A walking robot's foot tilts on a steel ball. Design the lower half of the ball's bearing, which carries the weight. The datum is the ball's centre.

- Ball: 24 mm, hardened and ground, with a flat 11 mm below its centre.
- Pocket: aluminium, 28 mm bore, with its floor 15 mm below the datum. From 3 mm below the datum upward it is opened out to 31 mm, for the ring's M32 × 1 thread.
- A separate screwed ring holds the ball's upper half and begins at the datum's level.
- A 6 mm hexagon key must reach the ball from straight below, to tighten its stud.
- The foot tilts by up to 35°, under 1.82 kN at most.
- Grease at assembly only; some grit and water.
- It should be replaceable without scrapping the pocket.
- 30 a year.

A hardened ball that rocks slowly under load, with little grease, suits phosphor bronze. As a separate insert it takes the wear, and the aluminium pocket stays sound.

The cup is turned from bar, 27.95 mm outside, so it slides into the pocket by hand. It is 15 mm high and ends level with the ball's centre, where the upper ring takes over. The spherical seat is 24.05 mm, which gives the ball 0.05 mm of play.

A 10 mm hole through the bottom lets the key pass; a 6 mm hexagon measures 6.9 mm over its corners. The seat that remains has a projected area of π/4 × (24² − 10²) = 374 mm², so 1.82 kN presses with 4.9 MPa while the ball is upright. At 35° the ball's flat, 9.6 mm across, swings off the hole and over the seat. It takes at most π/4 × 9.6² × cos 35° = 59 mm² more, which leaves 315 mm² and 5.8 MPa, still little for bronze. The bronze is 2 mm thick at the rim and 4 mm at the hole's edge, and the pocket backs it from its floor to 3 mm below the rim. Those last 3 mm stand free inside the ring's thread; even the full 5.8 MPa would stretch them with only 5.8 × 12 / 2 = 35 MPa, which the bronze bears easily. A 0.5 mm chamfer on the lower edge clears the pocket's corner.

The model, in OpenSCAD:

```openscad
// Ball cup.

$fn = 96;

LEAD_IN = 0.5;
RUN_PLAY = 0.05;
BALL_D = 24;
KEY_WAY_D = 10;
CUP_D = 28;
CUP_H = 15;
eps = 0.01;

// Half section of the drum, with its bottom rim chamfered.
module drum_profile(d, h, lead_in) {
    polygon([
        [0, -h],
        [d / 2 - lead_in, -h],
        [d / 2, -h + lead_in],
        [d / 2, 0],
        [0, 0]
    ]);
}

module cup() {
    rotate_extrude()
        difference() {
            drum_profile(CUP_D - RUN_PLAY, CUP_H, LEAD_IN);
            // ball seat
            circle(d = BALL_D + RUN_PLAY);
            // key way
            translate([-eps, -CUP_H - eps])
                square([KEY_WAY_D / 2 + eps, CUP_H + 2 * eps]);
        }
}

cup();
```
